Four upright spindles raise the deck of a 300 kg lifting robot; 400 are needed a year. Each turns at 167 rpm and carries up to 1.8 kN downward, at 3.8 N m.

Heights from the lower face of the radial bearing:
- radial bearing 6001 (bore 12): 0 to 8
- thrust bearing 51101 (bore 12): 12 to 21, taking the load
- chain sprocket, bore 12 with a 4 mm keyway: 21 to 41
- bronze nut Tr16 × 4, 32 long: from 54 with the deck down, 55 higher with it up
- closed end of the hollow post over the nut: 149 with the deck down; its bore is 18
- underside of the robot: 13 below zero

The spindle must not lift out when the deck is pulled up, but nothing may clamp the bearings' balls. It runs in grease, indoors.

All features lie on one axis, so I turn it from C45 bar and mill only the keyway. C45 gives a firm thread flank against bronze without hardening. At the thinnest loaded section, 11.4 mm across, the load makes 1,800 / 102 = 18 MPa, and the torque 16 × 3,800 / (π × 11.4³) = 13 MPa in shear. Together they come to √(18² + 3 × 13²) = 29 MPa, against a yield point of some 300 MPa, so wear and the nut's size govern, not strength.

A 12 mm journal takes both bearings and the sprocket. An 18 mm collar rests on the sprocket's hub, and the load goes through the hub into the thrust bearing.

Below the journal is an M8 end. Its lock nut pulls a washer against the journal's shoulder, which lies 0.3 below the radial bearing. That holds the spindle down and leaves end play, so no balls are clamped.

The thread is 94 long and covers the nut at both ends of its travel. It starts from a relief of 11.4 mm, just under the root, with a 45 degree chamfer, so no turn ends in a feather edge. At 158 overall it clears the post's closed end by 3.

The model, in CadQuery:

```python
"""Lift screw. It stands with its lower tip on z = 0, which is 12 below the radial bearing's lower face.
SCREW_Z (the tip), RADIAL_Z, SPROCKET_Z and KEY_Z are heights over the ground."""

import math
import cadquery as cq

LEAD_D, LEAD, LEAD_PLAY, CREST_PLAY, FLANK = 16, 4, 0.16, 0.25, 30  # ISO 2904 Tr16 x 4
LEAD_RELIEF = 11.4
JOURNAL_D, SCREW_Z, SCREW_L = 12, 26, 158
RADIAL_Z = 38
SPROCKET_Z = 59
END_PLAY = 0.3
JOURNAL = (RADIAL_Z - END_PLAY - SCREW_Z, 53)
SPROCKET_L = 20
KEY_Z, KEY_L = SPROCKET_Z + SPROCKET_L / 2, 14  # DIN 6885 keys

LEAD_FROM = JOURNAL[1] + 11  # past the collar and the thread's relief
LEAD_DEPTH, LEAD_MID = LEAD / 2 + CREST_PLAY, (LEAD_D - LEAD / 2) / 2
SCREW_GROOVE = LEAD_FROM - 2


def groove_width(deeper):
    """So far past the pitch diameter."""
    return (LEAD + LEAD_PLAY) / 2 - 2 * deeper * math.tan(math.radians(FLANK / 2))


def lead_groove():
    """One turn of the right-handed groove."""
    mouth, root = -LEAD / 4 - 0.2, LEAD_DEPTH - LEAD / 4
    path = cq.Wire.makeHelix(LEAD, LEAD, LEAD_MID)
    return (
        cq.Workplane("XZ")
        .polyline([(LEAD_MID - u, s * groove_width(u) / 2) for u, s in ((mouth, 1), (root, 1), (root, -1), (mouth, -1))])
        .close()
        .sweep(path, isFrenet=True)
    )


def screw_blank():
    """From the tip: M8 for the lock nut, the journal for bearings and sprocket, a collar, and the length for the thread."""
    (a, b), j, r, u = JOURNAL, JOURNAL_D / 2, LEAD_D / 2, LEAD_RELIEF / 2
    return (
        cq.Workplane("XZ")
        .polyline([(0, 0), (3.5, 0), (4, 0.5), (4, a - 2.15), (3.1, a - 2.15), (3.1, a), (j - 0.5, a), (j, a + 0.5), (j, b), (9, b), (9, b + 5),
                   (u, b + 5), (u, LEAD_FROM), (r, LEAD_FROM + r - u), (r, SCREW_L - 3), (r - 3, SCREW_L), (0, SCREW_L)])
        .close()
        .revolve(360, (0, 0, 0), (0, 1, 0))
    )


def make_lift_screw():
    screw = screw_blank()
    turn = lead_groove()
    for k in range((SCREW_L - SCREW_GROOVE) // LEAD + 1):
        screw = screw.cut(turn.translate((0, 0, SCREW_GROOVE + k * LEAD)))
    keyway = (
        cq.Workplane(cq.Plane(origin=(JOURNAL_D / 2, 0, KEY_Z - SCREW_Z), xDir=(0, 0, 1), normal=(1, 0, 0)))
        .slot2D(KEY_L, 4)
        .extrude(-2.5)
    )
    return screw.cut(keyway)


result = make_lift_screw()
```
